- Job: close the screw end of a leg's belt housing and carry the leg's lower joint.
- Datum: the screw's axis and the housing's end face; x points to the motor.
- The housing is 60 mm wide and ends at x = −30. The neighbouring cover begins at x = 32.2.
- The housing has M4 threads at 22 mm (x) × 51 mm.
- Four M5 cap screws hold the leg together. Their heads, 8.5 mm wide and 5 high, stand out of the housing at 42 × 42 mm and must stay tight when this part is removed.
- The joint's base is 44 mm (x) × 42 mm, with corners rounded to 5 mm, and 8 mm thick, with four M5 × 16 screws at 31 × 28 mm. It must be located and kept square.
- The part may be up to 15 mm thick.
- Load: 1,350 N along the axis, both ways.
- 180 a year, indoors.

This cover is also the leg's foot, so all the thrust passes through it. It is milled from 6061 plate, 12 mm thick, and anodised.

On the outside, a recess 2 mm deep takes the joint's base with 0.2 mm of play and keeps it square to the leg. Below it 10 mm of metal remains, and the M5 screws engage it by 8 mm.

On the inside, four pockets, 9.5 mm wide and 5.5 deep, clear the heads of the leg's own screws. The cover therefore comes off without loosening them. Between pocket and recess 4.5 mm is left.

Four M4 screws, just outside the joint's base, hold the cover to the housing. A pull of 1,350 N puts 338 N on each; a push goes straight into the housing's face. The outline is 62 × 60 mm and leaves a 0.2 mm gap to the next cover.

The part in CadQuery (millimetres):

```python
"""Belt cover. The leg's foot. The tie screws' heads lie in its pockets, and the leg stays whole when it comes off.

z = 0 is the outer face, with the joint's recess; the housing's end face is at z = 12.
"""

import cadquery as cq

CLEAR = {3: 3.4, 4: 4.5, 5: 5.5}
COUNTERBORE = {4: 8, 5: 9.5}
YOKE_W = 42
YOKE_L = 44
YOKE_R = 5
YOKE_BOLTS = (28, 31)
RECESS, RECESS_PLAY = 2, 0.2  # the joint's base (its yoke) sits in a recess that locates and clocks it
CASE_W, CASE_R = 60, 4
COVER_T = 12
TIE_SQUARE = 42
TIE_SINK = 5.5
FOOT_BOLTS = (22, 51)
COVER_SPLIT = 32


def grid(width, height, x=0, y=0):
    """The corners of a rectangle."""
    return [(x + a * width / 2, y + b * height / 2) for a, b in ((1, 1), (-1, 1), (-1, -1), (1, -1))]


def yoke_recess():
    return (
        cq.Workplane("XY")
        .box(YOKE_L + RECESS_PLAY, YOKE_W + RECESS_PLAY, RECESS, centered=(True, True, False))
        .edges("|Z")
        .fillet(YOKE_R - 1)
    )


TIES = grid(TIE_SQUARE, TIE_SQUARE)
COVER_BOLTS = grid(*FOOT_BOLTS)
BELT_COVER_ENDS = (-CASE_W / 2, COVER_SPLIT)


def case_block(start, end, thickness):
    return (
        cq.Workplane("XY")
        .center((start + end) / 2, 0)
        .box(end - start, CASE_W, thickness, centered=(True, True, False))
        .edges("|Z")
        .fillet(CASE_R)
    )


LEG_YOKE_BOLTS = grid(*YOKE_BOLTS[::-1])

cover = (
    case_block(*BELT_COVER_ENDS, COVER_T)
    .cut(yoke_recess())
    .faces(">Z")
    .workplane(origin=(0, 0, COVER_T))
    .pushPoints(LEG_YOKE_BOLTS)
    .hole(5)
    .pushPoints(COVER_BOLTS)
    .hole(CLEAR[4])
    .pushPoints(TIES)
    .hole(COUNTERBORE[5], TIE_SINK)
)

result = cover
```
